Each pole of a drone's 44.4 V supply meets in one of these bars: two battery leads come in, and the leads to both wings, the tail and the electronics go out. The largest lead is 8 AWG, 6.5 mm over its insulation, and six positions are needed. In hover the bar passes 100 A for minutes, and for a few seconds up to 308 A. It lies on an insulating base with two pilot holes for 2.9 mm screws, 72 mm apart. Between them the base has a recess 9 mm wide and 62 mm long for the ends of the leads. The bar may be up to 18 mm wide and 88 mm long. The bay is dry but can reach 55 °C, and vibrates. Two bars an aircraft make 300 a year.

At 308 A, resistance and joints decide the part. Copper has the conductivity and takes solder. The bar is flat, so it is laser-cut, then tumbled to take off the edges and tinned for soldering.

It measures 84 x 14 x 2 mm. The full section is 28 mm², and 19 mm² remains beside a hole. Taking the smaller figure along all 55 mm between the end leads gives 0.0175 x 0.055 / 19 = 51 µΩ. That is 0.5 W at 100 A and 4.8 W for the few seconds at 308 A.

Six 4.5 mm holes take the stripped ends of the leads. Their 11 mm pitch leaves 4.5 mm between the insulation of neighbouring 8 AWG leads, enough for a soldering tip. The row is 59.5 mm long, so every soldered end falls inside the recess. Two 3.2 mm holes, 72 mm apart, take the screws, and the corners are rounded to 2 mm.

CAD program (build123d, mm):

```python
"""Bus bar."""

from build123d import *

BUS_BAR = (14, 84, 2)
BUS_SCREWS = 72
BUS_HOLE_PITCH = 11
BUS_HOLE_D = 4.5


def outline(points, r=0.0):
    face = Face(Wire.make_polygon([Vector(p) for p in points]))
    return face.fillet_2d(r, face.vertices()) if r else face


def window(x, y, r=0.0):
    return outline([(x[0], y[0]), (x[1], y[0]), (x[1], y[1]), (x[0], y[1])], r)


def about(centre, size):
    return (centre - size / 2, centre + size / 2)


def disc(at, d):
    return Face(Wire.make_circle(d / 2, Plane((*at, 0))))


def plate(shape, t, holes=(), tabs=()):
    """A flat piece, t thick about z = 0."""
    with BuildPart() as piece:
        with BuildSketch():
            add(shape)
            for tab in tabs:
                add(tab)
            for hole in holes:
                add(hole, mode=Mode.SUBTRACT)
        extrude(amount=t / 2, both=True)
    return piece.part


BUS_HOLES = [BUS_HOLE_PITCH * (k - 2.5) for k in range(6)]

w, l, t = BUS_BAR

result = plate(window(about(0, w), about(0, l), 2), t, [*(disc((0, y), BUS_HOLE_D) for y in BUS_HOLES), *(disc((0, y), 3.2) for y in about(0, BUS_SCREWS))])
```
